Slides of 76 × 26 mm and dishes of 35 to 90 mm lie on a removable support in the middle of an inverted microscope's stage, and are viewed from below. The support drops into a recess 110.3 mm across and 1 mm deep, on a ledge that is open inside 104 mm, and the specimen must lie level with the stage's top. The tallest objective is 11 mm across at its tip and widens evenly to 25 mm at 7 mm below it; its tip focuses 3.5 mm under the stage's top and, with no specimen in place, can rise 7 mm further on the centre line. The stage carries the support up to 57 mm to each side of that line, and 37.5 mm to the front and rear. Up to 20 N may rest on the support, culture medium and 70% ethanol reach it daily, and 400 are needed a year.

The recess leaves only 1 mm of depth, so the support is a flat 1 mm disc, and its stiffness must come from the material. As a plate without its hole, steel sags 0.55 × 20 N × 52² / (193,000 × 1³) = 0.15 mm under a central 20 N, and somewhat more with the hole. Aluminium of the same thickness would sag nearly three times as much.

The disc is 110 mm across, which gives 0.15 mm of play all round and 3 mm of bearing on the ledge.

The central hole is 22 mm. A 26 mm slide then rests on 2 mm along each long edge. At full rise the objective's tip stands 3.5 mm above the stage, and is 20 mm wide at the disc's underside, so it still passes while the stage is centred, with 1 mm to spare all round. With the stage well off centre it strikes the disc 2.5 mm above its focus, so a raised objective must be lowered before the stage is moved. The price is that only 22 mm of a large dish can be seen at a time.

Stainless 304 withstands ethanol, and medium that is rinsed off the same day. Medium is salty and can pit the steel where it dries under the rim, so the disc must be lifted out and rinsed after a spill. The flat outline is laser-cut, and blackened against reflections.

CAD program (build123d, mm):

```python
"""Stage insert."""

from build123d import *

SUB = Mode.SUBTRACT


def start(axis, span):
    low, high = sorted(span)
    return {"X": Plane.YZ.offset(low), "Y": Plane.XZ.offset(-high), "Z": Plane.XY.offset(low)}[axis], high - low


def rods(axis, centres, d, span, mode=Mode.ADD, taper=0):
    plane, length = start(axis, span)
    with BuildSketch(plane) as circles:
        with Locations(*centres):
            Circle(d / 2)
    extrude(circles.sketch, length, taper=taper, mode=mode)


def turned(*profile, at=(Location(),), mode=Mode.ADD):
    """A profile of (diameter, z) revolved about z."""
    with BuildSketch(Plane.XZ) as section:
        Polygon(*[(d / 2, z) for d, z in profile], align=None)
    add([place * Solid.revolve(section.sketch.face(), 360, Axis.Z) for place in at], mode=mode)


def stepped(z, *steps):
    """The profile of a solid of steps (diameter, up to z)."""
    profile = [(0, z)]
    for d, end in steps:
        profile += [(d, profile[-1][1]), (d, end)]
    return *profile, (0, profile[-1][1])


def holes(places, z, *steps):
    turned(*stepped(z, *steps), at=places, mode=SUB)


def bore(z, *steps):
    holes([Location()], z, *steps)


with BuildPart() as part:
    rods("Z", [(0, 0)], 110, (-1, 0))
    bore(-1, (22, 0))

result = part.part
```
